- The fixed point, inside a motor's thin-walled housing, for the bracket of its scanning head.
- Datum: the housing's rear face (y = 0, rearward positive) and its lower face (z = 0); x = 0 on the line of the bracket's screws.
- Side wall: 1.5 mm thick; its inner ribs end at x = 3.9. An M3 countersunk screw comes through it at y = -6, z = 21.5.
- Roof: underside at z = 25.2.
- Other parts stand at x = -5.2 and y = -20.
- Bracket: lies on the rear face with M3 screws at z = 7 and 14, whose tips reach y = -3.2. It has a vertical keyway, 5.05 mm wide and 1.7 deep.
- The head is slid up or down to set its reading gap, and must not tilt meanwhile.
- Head: 0.12 kg at 45 m/s², about 5 N, 21 mm to the side.
- Resin is cast round the part, level with z = 0 and y = 0.

Five newtons ask for little strength; what counts is thread depth and a true guide. A wall 1.5 mm thick offers neither, so this is a solid block, milled from 6061 bar.

It is 7.8 mm wide and 13 mm long, and stands from z = 3 up to the roof. One side lies on the wall's ribs, where the single M3 screw pulls it tight. With the roof above it, it can't turn before the resin sets. The 3 mm below it fills with resin.

On the rear face a tongue, 5 mm wide and 14 mm tall, stands out 1.5 mm into the bracket's keyway. With 0.05 mm of play it keeps the head upright while it slides, and 0.2 mm stays free at the keyway's bottom, so the bracket seats on the face.

The two M3 threads start at the tongue's face and run 7 mm deep. The screws use 4.7 mm of that.

The model, in build123d:

```python
"""Bracket anchor."""

from functools import cache
from build123d import *

PITCH = {2: 0.4, 2.5: 0.45, 3: 0.5, 5: 0.8}  # coarse threads
PLATE_T = 4
COVER_T = 4.3
AIR_GAP, MOUNT_H = 0.5, 40
COIL_Z = PLATE_T + COVER_T + AIR_GAP
HOUSING_H = MOUNT_H - COIL_Z
SHOULDER = 6
SHOULDER_Z = HOUSING_H - SHOULDER
SIDE_SCREW_Y = -6
SIDE_SCREW_Z = 21.5
ANCHOR_W = 7.8
ANCHOR_L = 13
ANCHOR_THREAD = 7
ANCHOR_ZS = (7, 14)
TONGUE_W, TONGUE_H, TONGUE_L = 5, 1.5, 14  # keeps the head upright while its reading gap is set
BRACKET_Z = 3


def from_rear(y):
    """A face at y that looks toward +y, with its own x along -x and its own y up."""
    return Plane(origin=(0, y, 0), x_dir=(-1, 0, 0), z_dir=(0, 1, 0))


def blind_thread(d, depth):
    """A tapped hole at the current places, drilled two pitches deeper."""
    Hole(d / 2, depth)
    Hole((d - PITCH[d]) / 2, depth + 2 * PITCH[d])


@cache
def make_bracket_anchor():
    with BuildPart() as anchor:
        with Locations((0, 0, BRACKET_Z)):
            Box(ANCHOR_W, ANCHOR_L, SHOULDER_Z - BRACKET_Z, align=(Align.CENTER, Align.MAX, Align.MIN))
            Box(TONGUE_W, TONGUE_H, TONGUE_L, align=(Align.CENTER, Align.MIN, Align.MIN))
        with Locations(from_rear(TONGUE_H)), Locations([(0, z) for z in ANCHOR_ZS]):
            blind_thread(3, ANCHOR_THREAD)
        with Locations(Plane.YZ), Locations((SIDE_SCREW_Y, SIDE_SCREW_Z)):
            Hole(3 / 2)
    return anchor.part


result = make_bracket_anchor()
```
